- The long member of a folding drone arm, between hinge and motor mount. Distances run from its inner end.
- Inner end: butts on the hinge root, whose plug fills the first 38 mm and is made to suit the tube. A 2 mm pin crosses both, level, at 25 mm.
- Outer end: stops on the floor of a cap at 330 mm. The motor mount's tang, 22.8 mm wide and 20 mm high, reaches 12 mm into the tube. Four M2.5 screws enter from the sides at 325 mm, 6.5 mm above and below the axis, through cap and tube into threads in the tang.
- The rotor axis stands at 359 mm. Thrust there is 30 N upward, and the motor mount must not twist on the tube.
- Six motor leads run inside.
- Width: within the hinge's 34 mm.
- Dry outdoor use; 600 pieces a year, at low cost.

Bending up and down governs, and it peaks where the plug ends: 30 × 0.321 = 9.6 N m. An eight-sided tube 25 mm wide and 38 mm high with a 1 mm wall has a section modulus near 1,020 mm³, so the stress is 9 MPa. A round 25 mm tube would see 22 MPa, and its mount could turn. Here the flat sides stop that and give the screws a square seat.

Phenolic laminate tube is cheap, insulates round the leads and needs only sawing to 330 mm and drilling, though this section must be ordered specially. It breaks at about 110 MPa. Its weakness is stiffness: at 7 GPa the tube bends 2.4 mm under full thrust. Carbon-epoxy in this section is the stiffer, dearer choice, and flight needs it: at 85 GPa the tube bends 0.2 mm. So order the tube in carbon-epoxy, not in phenolic. Carbon conducts, so smooth the edges of the ends and holes, lest they cut the leads' insulation.

The pin holes are 2.1 mm, so the pin grips the plug and not the laminate, and they lie at mid-height, where bending stress is lowest. The screw holes are 2.7 mm.

The part in CadQuery (millimetres):

```python
"""Arm tube."""

from math import sqrt
import cadquery as cq

M25_CLEAR = 2.7
CROSS_PIN_CLEAR = 2.1
CROSS_PIN_INSET = 13  # from the end of a tube or plug
TUBE_WALL = 1
ROOT_END = 41
PLUG_L = 38
ROOT_PIN_X = ROOT_END + PLUG_L - CROSS_PIN_INSET
ARM_W, ARM_H, ARM_FACET, ARM_EDGE = 25, 38, 6, 2.6
ARM_L = 330
COLLAR_SCREW_X, COLLAR_SCREW_Z = 366, 6.5


def arm_bar(length, grow=0.0):
    return (
        cq.Workplane("YZ")
        .rect(ARM_W + 2 * grow, ARM_H + 2 * grow)
        .extrude(length)
        .edges("|X")
        .chamfer(ARM_FACET + grow * (2 - sqrt(2)))
        .edges("|X")
        .fillet(max(ARM_EDGE + grow, ARM_EDGE))
    )


collar_x = COLLAR_SCREW_X - ROOT_END
side = cq.Workplane("XZ", origin=(0, -ARM_W / 2, 0))

tube = (
    arm_bar(ARM_L)
    .cut(arm_bar(ARM_L, -TUBE_WALL))
    .copyWorkplane(side)
    .pushPoints([(collar_x, z * COLLAR_SCREW_Z) for z in (-1, 1)])
    .hole(M25_CLEAR)
    .copyWorkplane(side)
    .pushPoints([(ROOT_PIN_X - ROOT_END, 0)])
    .hole(CROSS_PIN_CLEAR)
)

result = tube
```
